- Passes a locknut's clamping force to the inner ring of a spindle bearing.
- Spindle: 20 mm. From 0.25 to 2.25 mm above the bearing it has a relief groove, and above that an M20 × 1 thread.
- Bearing below: inner ring 20 to 26 mm across; the outer ring stands still.
- A retaining ring lies on the outer ring, 1.5 mm thick, with a 33 mm opening. The locknut is 32 mm across and turns with the spindle, so it must stay clear of that ring.
- The nut is set to 20 Nm, about 5 kN.
- 200 a year, dry surroundings.

Without a spacer the nut would start over the relief groove and turn inside the retaining ring with 0.5 mm to spare. A thickness of 2.5 mm lifts it past the groove onto full thread, and 1 mm clear of the ring.

The outside is 25 mm. That stays within the 26 mm inner ring, so nothing that turns touches the outer one, and it is a bar size that needs no turning outside. The bore is 20.1 mm, to slide over the thread, with a lead-in at one end.

At the end with the lead-in the area is π/4 × (25² − 21.1²) = 141 mm², so 5 kN press with 35 MPa. Plain 303 stainless carries that easily. The piece is bored and parted from bright bar, 0.1 mm too thick, then tumbled to take off burrs that would tilt the bearing. A parted face can be a few hundredths out of square and would tilt it too, so both faces are then lapped to 2.5 mm, parallel within 0.01 mm.

The model, in CadQuery:

```python
"""Spindle spacer."""

import cadquery as cq

LEAD = 0.5
BEARING_BORE = 20
SPACER_D = 25
SPACER_L = 2.5

spacer = (
    cq.Workplane("XY")
    .circle(SPACER_D / 2)
    .circle((BEARING_BORE + 0.1) / 2)
    .extrude(SPACER_L)
    # lead-in
    .faces(">Z")
    .edges(cq.selectors.RadiusNthSelector(0))
    .chamfer(LEAD)
)

result = spacer
```
